- Left wall of a tracked mower's chassis, between track frame and mowing deck. Inner face at y -307.
- Datum: x rearward, y right of the centreline, z up from the ground; pairs are (x,z).
- Deck pivot: 36 boss on the inner face at (412,158).
- Deck clamp: M20 stud at (-42,253). It swings about the pivot, 7° down and 8.5° up; stop it at both ends, clamp it anywhere.
- Height rod: a leaning M12 rod hangs from a ball washer of radius 13, centred at x -12, y -288, z 360.4.
- Track drive: 56 barrel at (496,222), four M8 on an 85 circle, the first at -12°. A 150 pad, 4 thick, is welded to the inner face round the barrel, and the bolts pass through it.
- Gussets outside at x 38, 164, 332 and 596; cross tubes under z 128 at x 480 and 600; rear wall at x 738.
- Give access to the rotor's end near (146,216), and a lifting point near x 600.
- Loads: 2.2 kN from the track, at y -408; 1.0 kN from the deck.
- Wet, hosed down. 300 a year.

The plate has to join a track drive, a swinging deck and a hanging rod, all placed by others. One 4 mm S235 blank does it, laser-cut with a single bend; it welds readily to gussets, tubes and wall.

The bend turns the top edge 35 mm inward at z 351. This flange gives the height rod its seat, an 18 hole under the ball washer, with a 13 slot running forward so that the leaning rod has room. The seat's edge lies only 6 mm from the bend, which would pull it out of round; so the blank is cut with the 13 slot alone, and the seat is opened to 18 after bending. The flange runs from x -79 to 515 and stiffens the edge as well.

The stud's slot is 21 wide and curved at 464 about the pivot. Its ends are the deck's stops, so no separate stops are needed, and the nut can clamp anywhere between.

The drive's barrel passes a 57 hole with 0.5 mm all round, so the welded plate doesn't have to locate it; four 9 holes take the M8 bolts. The track's 2.2 kN pulls 99 mm outside the plate's middle and bends it here with 218 N m. That is too much to leave to 4 mm alone, so the welded pad doubles the plate to 8 mm; don't leave it out. A 48 hole reaches the rotor's end. The lifting eye is a rounded tab with a 9 hole, cut in the same outline.

The part in build123d (millimetres):

```python
"""Left side plate."""

import math
from build123d import *

PLATE = 4
SLOT_W, SLOT_PLAY = 21, 0.45
SPROCKET = (496, 222)
GEARBOX_BOLT_R, GEARBOX_BOLT_TURN = 42.5, -12
OUTPUT_HOUSING_D = 56
BEAM_TOP = 128
SIDE_Y, SIDE_FRONT, SIDE_TOP, SIDE_STEP, SIDE_FLANGE_Y = 311, -79, 351, 339, 276
SIDE_FLANGE_TO = {-1: 515, 1: 40}  # the x where the flange ends: -1 is the left plate, 1 the right
LIFTING_EYE, ACCESS_HOLE_X, ACCESS_HOLE_D = (604, 354), 138, 48  # the hole is in the left plate only
WALL_X = 738
WALL_SHOULDER = 285
PIVOT = (412, 158)
ROTOR = (146, 216)
STUD, DECK_DOWN, DECK_UP = (-42, 253), 7, 8.5
HEIGHT_ROD_Y, ROD_SEAT_D, ROD_SLOT_W, ROD_SLOT_L, ROD_SEAT_X = 288, 18, 13, 5.5, -12
SIDE_IN = SIDE_Y - PLATE
OUTPUT_HOUSING_HOLE = OUTPUT_HOUSING_D + 1


def polar(centre, r, degrees):
    return (centre[0] + r * math.cos(math.radians(degrees)), centre[1] + r * math.sin(math.radians(degrees)))


def bearing_of(a, b):
    """The direction from a to b in side view, in degrees."""
    return math.degrees(math.atan2(b[1] - a[1], b[0] - a[0]))


def swung(point, centre, degrees):
    return polar(centre, math.dist(point, centre), bearing_of(centre, point) + degrees)


def side_view(y):
    """A plane with the machine's x and z; what is extruded from it grows toward -y."""
    return Plane.XZ.offset(-y)


def front_view(x):
    """A plane with the machine's y and z; what is extruded from it grows toward +x."""
    return Plane.YZ.offset(x)


def outline(points, plane=Plane.XY):
    """A polygon; a third number rounds that corner."""
    with BuildSketch(plane) as sketch:
        Polygon(*[p[:2] for p in points], align=None)
        for p in points:
            if len(p) > 2:
                fillet(sketch.vertices().sort_by_distance((p[0], p[1], 0))[0], p[2])
    return sketch.sketch


def folded(points, t, plane, r=None):
    """The section of a bent sheet: the points are one face's sharp corners, and the metal lies to their left."""
    r, near, far = r or t, [], []
    ways = [bearing_of(a, b) for a, b in zip(points, points[1:])]
    for k, p in enumerate(points):
        before, after = ways[max(k - 1, 0)], ways[min(k, len(ways) - 1)]
        turn = (after - before + 180) % 360 - 180
        q = polar(p, t / math.cos(math.radians(turn / 2)), before + turn / 2 + 90)
        near.append((*p, r + t * (turn > 0)) if turn else p)
        far.append((*q, r + t * (turn < 0)) if turn else q)
    return outline(near + far[::-1], plane)


def rounds(points, d, plane=Plane.XY):
    with BuildSketch(plane) as sketch:
        with Locations(*points):
            Circle(d / 2)
    return sketch.sketch


def slot(a, b, w, plane=Plane.XY):
    with BuildSketch(plane) as sketch:
        with Locations(((a[0] + b[0]) / 2, (a[1] + b[1]) / 2)):
            SlotCenterToCenter(math.dist(a, b), w, rotation=bearing_of(a, b))
    return sketch.sketch


seat_d = ROD_SEAT_D
side = -1
seat_d = seat_d

face, flange_to = side_view(side * SIDE_IN), SIDE_FLANGE_TO[side]
bend, eye_x = SIDE_TOP - 2 * PLATE, LIFTING_EYE[0]
short = math.degrees(SLOT_PLAY / math.dist(STUD, PIVOT))
with BuildPart() as plate:
    extrude(outline([(SIDE_FRONT, BEAM_TOP + 11, 10), (100, BEAM_TOP), (WALL_X, BEAM_TOP), (WALL_X, WALL_SHOULDER, 6), (668, SIDE_STEP, 10),
                     (eye_x + 20, SIDE_STEP, 5), (eye_x, LIFTING_EYE[1] + 19, 11), (eye_x - 24, SIDE_STEP, 5), (flange_to, SIDE_STEP), (flange_to, bend), (SIDE_FRONT, bend)], face), PLATE, (0, side, 0))
    corner = [(side * SIDE_Y, bend - 2), (side * SIDE_Y, SIDE_TOP), (side * SIDE_FLANGE_Y, SIDE_TOP)]
    extrude(folded(corner[::side], PLATE, front_view(SIDE_FRONT)), flange_to - SIDE_FRONT)
    with BuildSketch(face) as cuts:
        with BuildLine(mode=Mode.PRIVATE) as curve:
            ThreePointArc(swung(STUD, PIVOT, DECK_DOWN - short), STUD, swung(STUD, PIVOT, short - DECK_UP))
        SlotArc(curve.edge(), SLOT_W)
        if side < 0:
            with Locations((ACCESS_HOLE_X, ROTOR[1])):
                Circle(ACCESS_HOLE_D / 2)
        with Locations(LIFTING_EYE):
            Circle(4.5)
        with Locations(SPROCKET):
            Circle(OUTPUT_HOUSING_HOLE / 2)
            with PolarLocations(GEARBOX_BOLT_R, 4, GEARBOX_BOLT_TURN):
                Circle(4.5)
    extrude(cuts.sketch, PLATE, both=True, mode=Mode.SUBTRACT)
    with BuildSketch(Plane.XY.offset(SIDE_TOP)):  # seat of the spherical washer, with room for the leaning rod
        add(rounds([(ROD_SEAT_X, side * HEIGHT_ROD_Y)], seat_d))
        add(slot((ROD_SEAT_X - ROD_SLOT_L, side * HEIGHT_ROD_Y), (ROD_SEAT_X, side * HEIGHT_ROD_Y), ROD_SLOT_W))
    extrude(amount=-PLATE, mode=Mode.SUBTRACT)

result = plate.part
```
